A mastering gauge has to stand over the rim of a robot's turning tool flange, carried by the housing behind it. Datum: the point on the gauge's axis where its shoulder seats, with x forward along the tool axis and heights measured outward.

The gauge has an M10 thread 12 mm long and points inward. The flange's rim is 41 mm below the seat and turns. Farther forward, from x 18, a wider lip reaches to 27 mm below the seat, and from x 25 the customer's tool begins. The housing offers a flat 47 mm below the seat that ends at x −79, with two M6 threads at x −98 and −85. Only a light spring pushes on the gauge, but the gauge must not shift between masterings. 400 a year.

The gauge hangs out ahead of its fixing, so the holder is a bracket: a foot on the housing and an arm over the gap. The spring is light, and aluminium 6061-T6 is stiff enough. It is milled from flat bar 20 mm wide and drilled in a jig.

The foot is 26 mm long and the full 47 mm high, ending at the housing's edge. Two long M6 screws pass right through it, so the foot is clamped over its whole height.

The arm is 12 mm thick, which gives the gauge's thread its full 12 mm. Its underside clears the rim by 41 − 12 = 29 mm. It ends 10 mm ahead of the gauge, 8 mm short of the flange's lip. A 6 mm radius eases the corner between arm and foot.

The model, in CadQuery:

```python
"""A6 gauge holder."""

import cadquery as cq

CLEAR = {3: 3.4, 5: 5.5, 6: 6.6, 8: 9, 10: 11, 12: 13.5, 16: 17.5, 20: 22, 24: 26}

GAUGE_THREAD = (10, 12)
GAUGE_REACH = 41
HOLDER_SIZE, HOLDER_SCREWS, HOLDER_FOOT = (105, 10, 20, 12), [(-98, 0), (-85, 0)], 26  # behind and ahead of the cartridge, width, thickness
SWING_HALF = 112
TOOL_RIM = 118

behind, ahead, width, thick = HOLDER_SIZE
high = TOOL_RIM + GAUGE_REACH - SWING_HALF

# A gauge's holder from its side, with the cartridge's seat at the origin.
holder = (
    cq.Workplane("XZ")
    .polyline([
        (-behind, 0),
        (ahead, 0),
        (ahead, -thick),
        (HOLDER_FOOT - behind, -thick),
        (HOLDER_FOOT - behind, -high),
        (-behind, -high),
    ])
    .close()
    .extrude(width / 2, both=True)
)
holder = holder.edges(cq.selectors.NearestToPointSelector((HOLDER_FOOT - behind, 0, -thick))).fillet(6)
holder = holder.edges("|Y and >X and >Z").chamfer(3)

holder = (
    holder.faces(">Z").workplane(origin=(0, 0, 0))
    .pushPoints(HOLDER_SCREWS)
    .hole(CLEAR[6])
    .faces(">Z").workplane(origin=(0, 0, 0))
    .hole(GAUGE_THREAD[0])
)

result = holder
```
